- Turns the steered drive wheel of a driverless truck through a large ring gear.
- Ring gear: 100 teeth, module 2.5, 22 mm thick, centres 150 mm apart.
- Gearbox shaft: 20 mm, pointing down, with a 6 x 6 x 25 key that stands 2.5 mm proud and a 30 mm shoulder above. The shaft ends 27.5 mm below the shoulder, with an M6 thread for an end washer.
- Measured down from the shoulder, the ring gear's teeth lie from 7 to 29 mm.
- Torque on the pinion: 44 N m steady, 120 N m peak, in both directions.
- Runs in the open, greased, mostly in short moves.
- Yearly need: 200.

A 150 mm centre distance at module 2.5 leaves 20 teeth for the pinion, a 5:1 step.

It is 28 mm long although the ring gear is only 22 thick. The extra length reaches up to the shaft's shoulder, so no spacer is needed. The pinion also ends 0.5 mm past the shaft, so the end washer clamps the pinion and not the shaft. The mesh is 21 mm wide. The peak tooth force of 120 N m / 25 mm = 4.8 kN then bends the teeth at roughly 290 MPa, which suits case-hardened 16MnCr5.

The keyway runs right through, and nearly 9 mm of metal remains between its corners and the tooth roots. The bore is ground to 20 mm after hardening. Each tooth is thinned by 0.12 mm, so the gears do not bind when the centres scatter.

CAD program (FreeCAD, mm):

```python
"""Steering pinion. Its lower end, on the end washer, is at z = 0; the shaft's shoulder is at z = 28."""

import math
import FreeCAD as App
import Part
from FreeCAD import Vector

STEER_MODULE = 2.5
STEER_TEETH = (20, 100)
BACKLASH = 0.12
SERVO_SHAFT = 20
STEER_PINION_W = 28
KEYS = {"steer": (6, 6, 3.5, 25)}  # DIN 6885: width, height, depth in the shaft, length


def sin(angle):
    return math.sin(math.radians(angle))


def cos(angle):
    return math.cos(math.radians(angle))


def tan(angle):
    return math.tan(math.radians(angle))


def teeth(module, count, shift=0, backlash=BACKLASH):
    """An involute spur gear of 20 degrees, with a tooth on +x."""
    pitch = module * count / 2
    base, root, tip = pitch * cos(20), pitch - (1.25 - shift) * module, pitch + (1 + shift) * module
    low = max(base, root)

    def involute(radius):
        turn = math.acos(min(base / radius, 1))
        return math.degrees(math.tan(turn) - turn)

    def half(radius):
        thickness = module * (math.pi / 2 + 2 * shift * tan(20)) - backlash
        return math.degrees(thickness / (2 * pitch)) + involute(pitch) - involute(radius)

    def polar(radius, angle):
        return Vector(radius * cos(angle), radius * sin(angle), 0)

    def flank(middle, side):
        edges = []
        if root < low:
            angle = middle + side * half(low)
            edges.append(Part.LineSegment(polar(root, angle), polar(low, angle)).toShape())
        curve = Part.BSplineCurve()
        curve.interpolate([polar(r, middle + side * half(r)) for r in (low + (tip - low) * f for f in (0, 0.15, 0.4, 0.7, 1))])
        edges.append(curve.toShape())
        return edges

    edges = []
    for k in range(count):
        middle = 360 * k / count
        edges += flank(middle, -1)
        edges.append(Part.Arc(polar(tip, middle - half(tip)), polar(tip, middle), polar(tip, middle + half(tip))).toShape())
        edges += flank(middle, 1)[::-1]
        edges.append(Part.Arc(polar(root, middle + half(low)), polar(root, middle + 180 / count), polar(root, middle + 360 / count - half(low))).toShape())
    return Part.Face(Part.Wire(edges))


def keyway_top(key, bore):
    return bore / 2 + KEYS[key][1] - KEYS[key][2] + 0.3


def keyway(key, bore, start, end):
    width = KEYS[key][0]
    return Part.makeBox(keyway_top(key, bore), width, end - start, Vector(0, -width / 2, start))


def keyed_gear(module, count, width, bore, key):
    gear = teeth(module, count).extrude(Vector(0, 0, width))
    return gear.cut([
        Part.makeCylinder(bore / 2, width),
        Part.makeCone((bore + 1) / 2, bore / 2, 0.5),
        Part.makeCone(bore / 2, (bore + 1) / 2, 0.5, Vector(0, 0, width - 0.5)),
        keyway(key, bore, 0, width),
    ])


result = keyed_gear(STEER_MODULE, STEER_TEETH[0], STEER_PINION_W, SERVO_SHAFT, "steer")
Part.show(result)
```
